- Connects the tops of two surge arresters to each other and to the middle phase.
- Datum: midway between the arresters. Their M10 studs stand at x = ±200 mm; each has a nut below and a 23 mm washer with a nut above.
- At x = 0 a copper link, 18 mm wide, comes in from the middle phase and lies on top. It is held by an M8 bolt with a washer of 18 mm underneath.
- All three seats are level.
- Current: surges of up to 10 kA for microseconds. If an arrester fails as a short, 16 kA may flow from the link to one end for 0.2 s.
- Live at up to 36 kV in damp outdoor air, -25 to 40 C.
- 40 a year, one per cubicle.

In service this strip carries almost nothing; a shorted arrester sets its section. Copper of 20 × 3 mm has 60 mm², so 16 kA is 267 A/mm². In 0.2 s that warms it by 2.15×10⁻⁸ × (2.67×10⁸)² × 0.2 / 3.45×10⁶ = 89 K, from 40 C to about 130 C, which copper bears easily. The resistivity is taken at 85 C, midway through the rise.

As all the seats are level, the part stays flat: laser cut from sheet with no bends, then tinned so that its joints do not corrode.

The ends widen to eyes of 28 mm, because the M10 washers are 23 mm across and would overhang a 20 mm strip. A radius of 8 mm blends each eye into the strip. At the middle, 20 mm is enough for the M8 washer of 18 mm, and the link's own copper lies over the hole there. Holes of 11 mm leave the M10 studs 0.5 mm of play all round; the middle hole is 9 mm.

The model, in CadQuery:

```python
"""Arrester bridge."""

import cadquery as cq

CLEAR = {6: 6.6, 8: 9, 10: 11, 12: 13.5, 16: 17.5}
PHASE_PITCH = 200
STRIP_T = 3
BRIDGE_W = 20
BRIDGE_EYE_D = 28


def dumbbell(width, eye_d, t):
    """A strip from phase to phase, with an eye for M10 at each end."""
    return (
        cq.Workplane("XY")
        .rect(2 * PHASE_PITCH, width)
        .extrude(t)
        .pushPoints([(-PHASE_PITCH, 0), (PHASE_PITCH, 0)])
        .circle(eye_d / 2)
        .extrude(t)
        .edges("|Z")
        .filter(lambda e: abs(abs(e.Center().y) - width / 2) < 1e-3)
        .fillet(8)
        .faces(">Z")
        .workplane(origin=(0, 0, 0))
        .pushPoints([(-PHASE_PITCH, 0), (PHASE_PITCH, 0)])
        .hole(CLEAR[10])
    )


result = (
    dumbbell(BRIDGE_W, BRIDGE_EYE_D, STRIP_T)
    .faces(">Z")
    .workplane(origin=(0, 0, 0))
    .hole(CLEAR[8])
)
```
